A thin front panel holds six push buttons and switches, and would give when someone slaps the emergency stop. Please design the piece behind it that takes the push down to the deck. Allow 200 N on the stop. 60 a year.

Datums: the panel's back face, the deck's top and the middle, left as the operator sees it.
- Control barrels, 22 mm: 145 left at 63 up; 70 left at 87 and 40; 60 right at 87 and 40; 135 right at 63 (the stop). Each is clamped by a ring nut from behind.
- Behind each sits a contact block 30 wide, 40 high and 46 deep.
- The deck has M5 threads 20 behind the panel, at 108 left, 5 left and 100 right.
- An M4 earth stud, pressed into a 4 mm hole, at 40 left, 100 up.

The box is 390 wide inside.

An angle does it: an upright face against the panel, clamped by the same ring nuts, and a foot of 32 mm folded back over the three deck threads. It is laser cut from DC01, folded once and zinc plated.

The stop sits 63 mm up, so 200 N gives 12.6 N m at the fold. If only 100 mm of the width works near that end, 3 mm sheet has a section modulus of 100·3²/6 = 150 mm³ and sees 84 MPa, which mild steel carries without setting. At 1.5 mm it would be four times that, and the angle would bend for good.

The face is 340 x 115 mm, so it backs every contact block. The lowest blocks end 20 mm above the deck, and the M5 heads on the foot reach 8 mm, so they pass underneath. The holes of 22.5 mm match the panel's pattern, and the controls line the two sheets up.

The part in CadQuery (millimetres):

```python
"""Control carrier, drawn lying on its face: x to the operator's left, y up from the deck, z back from the panel.

The heights in CONTROLS are from the floor.
"""

import cadquery as cq

CLEAR = {3: 3.4, 4: 4.5, 5: 5.5, 6: 6.6, 8: 9, 10: 11}
FRAME_Z1 = 605
DECK_T = 20
DECK_Z = FRAME_Z1 + DECK_T
BUTTON_HOLE = 22.5  # IEC 60947-5-1, 22 mm devices
CONTROLS = {"Main switch": (145, 688), "Mode selector": (70, 712), "Start button": (70, 665), "Key switch": (-60, 712), "Reset button": (-60, 665), "Emergency stop": (-135, 688)}
CARRIER_W, CARRIER_H, CARRIER_T, CARRIER_FOOT, CARRIER_SCREW = 340, 115, 3, 32, 20  # an angle behind the panel takes the push on the controls
CARRIER_SCREWS = [(y, CARRIER_SCREW) for y in (-100, 5, 108)]
CARRIER_STUD = (40, 100)
STUD_D = 4

CONTROL_HOLES = [(y, z - DECK_Z) for y, z in CONTROLS.values()]

t = CARRIER_T
angle = (
    cq.Workplane("YZ")
    .polyline([(-0.001, 0), (CARRIER_H, 0), (CARRIER_H, t), (t, t), (t, CARRIER_FOOT), (-0.001, CARRIER_FOOT)])
    .close()
    .extrude(CARRIER_W / 2, both=True)
)

# the bend, inside and outside
angle = angle.edges(cq.selectors.NearestToPointSelector((0, t, t))).fillet(t - 0.001)
angle = angle.edges(cq.selectors.NearestToPointSelector((0, 0, 0))).fillet(2 * t)

# controls and stud, through the face
angle = (
    angle.copyWorkplane(cq.Workplane("XY"))
    .pushPoints(CONTROL_HOLES)
    .circle(BUTTON_HOLE / 2)
    .cutBlind(t)
)
angle = (
    angle.copyWorkplane(cq.Workplane("XY"))
    .pushPoints([CARRIER_STUD])
    .circle(STUD_D / 2)
    .cutBlind(t)
)

# screws, from the inside of the foot
angle = (
    angle.copyWorkplane(cq.Workplane("XZ", origin=(0, t, 0)))
    .pushPoints(CARRIER_SCREWS)
    .circle(CLEAR[5] / 2)
    .cutBlind(t)
)

result = angle
```
